A brushless motor's magnets sit inside a ring that carries them and closes their magnetic circuit. Design that ring. z is the depth from the motor's output face, in mm.
- It sits on an aluminium spigot of 55.64 diameter, z 3 to 5.7, against a shoulder 58 across at z 3, and must stay tight up to 100 °C.
- 28 magnets with alternating poles are glued inside it, z 5 to 16.5, with their front ends in gaps cut into the spigot from z 5 on. Each is 5 wide, with its back at radius 27.75, and works at about 0.85 T.
- A standing flange, 58 across, begins at z 18. Coatings and bending use up several tenths of the space before it.
- The outside stays within 58 and flush with its neighbours.
- Peak torque is 2.7 N m.

The ring has to carry flux, so it must be magnetic steel. S355 tube is cheap, and both diameters are turned in one chucking, which keeps the wall even.

Half of each magnet's flux turns each way inside the wall: 2.5 x 0.85 / 1.16 = 1.83 T at 1.16 thick, which S355 still carries. A thinner wall would saturate, and a thicker one would push the magnets inward, because the outside is fixed at 58.

The bore is 55.6, so the ring is 0.04 tight on the spigot. That stresses it to at most 210,000 x 0.04 / 55.6 = 151 MPa cold. Heat tightens the fit, as aluminium grows more than steel. At 100 °C it is 0.04 + 55.6 x 80 x 0.0000116 = 0.092 tight, which would mean 346 MPa on a rigid spigot. S355 yields at 355 and the aluminium gives way a little, so the ring holds, but with little to spare: the fit must not be made tighter. The bore also leaves 0.05 of glue behind each magnet.

It runs from z 3 to 17.5, covers the magnets with 1.0 to spare and stops 0.5 before the flange. Chamfers of 0.3 in the bore lead it onto the spigot; the outer edges are broken by 0.1.

The outside is turned to 57.92 before it is painted. Turned to 58, it would end up as much as 0.08 too large: the ring swells by up to 0.04 on the spigot, and paint against rust adds about as much.

CAD program (build123d, mm):

```python
"""Rotor ring."""

from build123d import *

MOTOR_D = 58
PAINT_ROOM = 0.08  # the ring is turned so much smaller: it swells on its spigot, and is then painted
RING_D = MOTOR_D - PAINT_ROOM
CAP_T = 3
ROTOR_L = 17.5
SEAM = 0.1  # edge break on each side of a seam
LEAD_IN = 0.3
RING_WALL = 1.16
RING_BORE = RING_D - 2 * RING_WALL


def half_section(corners):
    """The section of a turned piece, from corners (diameter, z) or (diameter, z, chamfer)."""
    with BuildSketch(Plane.XZ) as section:
        Polygon(*[(c[0] / 2, c[1]) for c in corners], align=None)
        for d, z, size in (c for c in corners if len(c) == 3):
            chamfer(section.vertices().sort_by_distance((d / 2, z, 0))[0], size)
    return section.sketch


with BuildPart() as ring:
    revolve(half_section([(RING_BORE, CAP_T, LEAD_IN), (RING_D, CAP_T, SEAM), (RING_D, ROTOR_L, SEAM), (RING_BORE, ROTOR_L, LEAD_IN)]), Axis.Z)

result = ring.part
```
